The battery of a small walking robot sits on this deck, under a hinged hatch. Datum: midway between the hip axes; x across, y rearward, z up, in mm. The deck's underside is at z 59.

- M2 pillars below: (±32, 43), (0, 48).
- Side plates, x ±(31 to 33), support it from y 20 to 39; ahead of y 20 they rise past it.
- Nose ribs stand at x ±(17.65 to 19.65), back to y 7.
- Tail ribs, 2 thick at the same x, half-lap it from y 63 to 66.
- Splayed rear panels: inner faces from (±37.3, 44.5) to (±26.3, 63.6).
- The shut hatch rests on it at x ±(20 to 22), y 46 to 52.
- Battery 30 × 33, centred on (0, 27.5), with a 10 × 1 strap at y 30.
- XT30 socket, 10.2 × 5.2, at (−9.5, 53.5), ears below, M2 at ±7.5.

The battery plug is pushed and pulled by hand at every charge. 200 a year, no tooling.

The deck is a flat 2 mm acrylic plate, laser-cut, since 200 a year can't carry a tool and its outline has to thread between many neighbours.

In front it narrows to 22 mm and passes between the nose ribs. At the sides its front edge stays 0.5 mm behind the step in the side plates, so it drops straight onto them. The rear corners are cut back to clear the splayed panels by about 0.9 mm, then the deck runs on 46 mm wide, which leaves 1 mm beyond the hatch's resting places.

The socket is 11 mm from the middle pillar, so pushing in the plug bends the deck little. The opening has 0.2 mm of play, and the screws go down into the ears.

Two slots, 2.2 × 10.2 mm, let the strap pass close to the battery's sides. Slots open at the rear edge take the tail ribs as the deck and tail slide together.

CAD program (CadQuery, mm):

```python
"""Upper deck. x and y are the brief's; z = 0 is the deck's underside, at z 59 from the brief's datum."""

from math import hypot
import cadquery as cq

SHEET = 2
PLAY = 0.2  # of a tab in its slot; the laser's kerf offset sets it
CORNER = 0.6  # outer corners of all plates
M2_CLEAR = 2.2
END_PLAY = 0.1
BUSH_FLANGE = 0.3
PIVOT_GAP = BUSH_FLANGE + END_PLAY / 2  # between two plates that swing on a bush
REAR_PILLARS = [(32, 43), (-32, 43), (0, 48)]
UPPER_DECK = [(11, 2), (17, 13.5), (23.5, 21), (31.5, 20.5), (36, 24), (36, 31), (35.5, 46), (23, 52), (23, 66)]
HATCH_W = 40  # between the hatch's sides
RIB_X = HATCH_W / 2 - PIVOT_GAP - SHEET  # inner face of nose and tail ribs
TAIL_LAP = 63
BATTERY = (30, 33, 12.5)
STRAP_W = 10
STRAP_Y = 30
SOCKET_AT = (-9.5, 53.5)
SOCKET = (10.2, 5.2, 9)
SOCKET_EARS = 15


def both_sides(half):
    """A contour that is symmetric about x = 0, from its right half."""
    return [*half, *((-x, y) for x, y in reversed(half) if x)]


def contour(points, radius=CORNER):
    """A plate's contour, its outer corners eased."""
    ring = list(zip([points[-1], *points], points, [*points[1:], points[0]]))
    sense = sum(b[0] * c[1] - c[0] * b[1] for _, b, c in ring)
    outer = [b for a, b, c in ring if sense * ((b[0] - a[0]) * (c[1] - b[1]) - (b[1] - a[1]) * (c[0] - b[0])) > 0]
    return (
        cq.Sketch()
        .polygon([*points, points[0]])
        .vertices()
        .filter(lambda v: any(hypot(v.X - x, v.Y - y) < 1e-3 for x, y in outer))
        .fillet(radius)
        .reset()
    )


def slots(xs, ys):
    """The openings, right and left, for tabs of these sizes."""
    x, y = sum(xs) / 2, sum(ys) / 2
    return (
        cq.Workplane("XY")
        .pushPoints([(x, y), (-x, y)])
        .rect(xs[1] - xs[0] + PLAY, ys[1] - ys[0] + PLAY)
        .extrude(SHEET)
    )


def layer(start):
    """The span that a plate's thickness takes."""
    return start, start + SHEET


socket_x, socket_y = SOCKET_AT
socket_screws = [(socket_x + SOCKET_EARS / 2, socket_y), (socket_x - SOCKET_EARS / 2, socket_y)]

deck = (
    cq.Workplane("XY")
    .placeSketch(contour(both_sides(UPPER_DECK)))
    .extrude(SHEET)
    .pushPoints(REAR_PILLARS + socket_screws)
    .circle(M2_CLEAR / 2)
    .cutBlind(SHEET)
    .pushPoints([SOCKET_AT])
    .rect(SOCKET[0] + PLAY, SOCKET[1] + PLAY)
    .cutBlind(SHEET)
    .cut(slots(layer(RIB_X), (TAIL_LAP, UPPER_DECK[-1][1])))
    .cut(slots(layer(BATTERY[0] / 2), (STRAP_Y - STRAP_W / 2, STRAP_Y + STRAP_W / 2)))
)

result = deck
```
